The outer sleeve protects a gauge's electronics and takes the knocks. Set z = 0 at the top face of the round steel base it stands on; +y is the rear.

The base is 52.6 mm across and 3 mm thick, and should be hidden from the side. Above it is the foot of an aluminium can, 51.3 mm across and 9 mm high, with M2.5 threads at z = 4.5 mm, at 135° and 315°.

A plastic cap closes the top. Its step rests on the sleeve out to radius 26.3 mm, at z = 62.9 mm in front of the axis and falling at 55° behind it. Its lip has a radius of 25.3 mm. Four hooks, with barbs 2 mm high reaching radius 26.1 mm, catch upward: at z = 52.5 mm at 195°, 270° and 345°, and at z = 17.5 mm at 90°.

Stay within 65 mm diameter. The sleeve must take 150 N sideways and weigh little. We need 4,000 a year.

Extruded 6063-T6 tube is already close to the shape, so the sleeve needs only turning, one slanted milling cut and two drilled holes. It is anodised for wear.

Outside it is 55 mm and the bore is 51 mm, a 2 mm wall that leaves the cap's lip 0.2 mm of room all round. At the bottom, a rebate 53 mm across and 3.5 mm deep drops over the base and hides its edge; the ledge above it stands on the base's rim. Next comes a 51.4 mm seat, which fits the can's foot with 0.1 mm of play, so that a side push goes into the foot and not only into the screws.

Two grooves, 52.4 mm across and 3 mm wide, take the barbs, with 0.1 mm of play at their upper edges. They are turned all round, though the slanted cut then removes the rear of the upper one, and leave 1.3 mm of wall. The screw holes are countersunk to 5.6 mm for flush heads.

CAD program (FreeCAD, mm):

```python
"""Sleeve. Its lower end is at z = 0, which puts the base's top face at z = 3.5. Names in _Z are heights over the gauge's flange face."""

import math

import FreeCAD as App
import Part
from FreeCAD import Vector

EDGE = 0.3  # broken edges of turned pieces
FLANGE_H = 6.5
TUBE_L = 34.5
BASE_D = 52.6
BASE_H = 3
STUB_L = 3.5
BODY_D, BODY_Z, BODY_H, SLANT = 55, 44, 69, 55
SEAM = 0.6  # shadow gap between sleeve and cap
SLEEVE_BORE, SEAT_D, SEAT_H = 51, 51.4, 13.5
REBATE_D, REBATE_H = BASE_D + 0.4, 3.5  # stands on the base's rim
GROOVE_D, GROOVE_W = 52.4, 3  # for the cap's hooks
SLEEVE_SCREWS = (135, 315)
SCREW_CLEAR = 2.9
SCREW_SINK = 5.6
CAP_T = 2
HOOK_PLAY = 0.1
FRONT_DROP = 11
REAR_DROP = 46
FOOT_H = 9
STUB_Z = FLANGE_H + TUBE_L
BASE_Z = STUB_Z + STUB_L
CAP_Z = BODY_Z + BODY_H - CAP_T
CAN_Z = BASE_Z + BASE_H
RIM_SCREW_Z = CAN_Z + FOOT_H / 2
SLEEVE_H = CAP_Z - SEAM - BODY_Z
GROOVE_TOPS = [CAP_Z - drop + HOOK_PLAY - BODY_Z for drop in (FRONT_DROP, REAR_DROP)]  # over the sleeve's lower end


def radial(angles, d, z):
    """Places on a diameter, their z pointing outward."""
    outward = App.Placement(Vector(d / 2, 0, z), App.Rotation(Vector(0, 1, 0), 90))
    return [App.Placement(Vector(), App.Rotation(Vector(0, 0, 1), a)) * outward for a in angles]


def under_seam():
    """All that lies under the seam of sleeve and cap: level in front of the axis, slanting down behind it."""
    drop = BODY_D * math.tan(math.radians(SLANT))
    points = [(0, 0), (-BODY_D, 0), (-BODY_D, -drop), (BODY_D, -drop), (0, 0)]
    profile = Part.makePolygon([Vector(-BODY_D, y, z) for y, z in points])
    return Part.Face(profile).extrude(Vector(2 * BODY_D, 0, 0))


sleeve = Part.makeCylinder(BODY_D / 2, SLEEVE_H)
sleeve = sleeve.makeChamfer(EDGE, [e for e in sleeve.Edges if isinstance(e.Curve, Part.Circle)])
sleeve = sleeve.cut(Part.makeCylinder(SLEEVE_BORE / 2, SLEEVE_H))
sleeve = sleeve.cut(Part.makeCylinder(SEAT_D / 2, SEAT_H))
sleeve = sleeve.cut(Part.makeCylinder(REBATE_D / 2, REBATE_H))
for top in GROOVE_TOPS:
    sleeve = sleeve.cut(Part.makeCylinder(GROOVE_D / 2, GROOVE_W, Vector(0, 0, top - GROOVE_W)))
sleeve = sleeve.common(under_seam().translated(Vector(0, 0, SLEEVE_H)))

inward = Vector(0, 0, -1)
hole = Part.makeCylinder(SCREW_CLEAR / 2, BODY_D - SLEEVE_BORE, Vector(), inward)
sink = Part.makeCone(SCREW_SINK / 2, 0, SCREW_SINK / 2, Vector(), inward)  # 90 degrees
screw = hole.fuse(sink)
for place in radial(SLEEVE_SCREWS, BODY_D, RIM_SCREW_Z - BODY_Z):
    sleeve = sleeve.cut(screw.transformed(place.toMatrix()))

result = sleeve
Part.show(result)
```
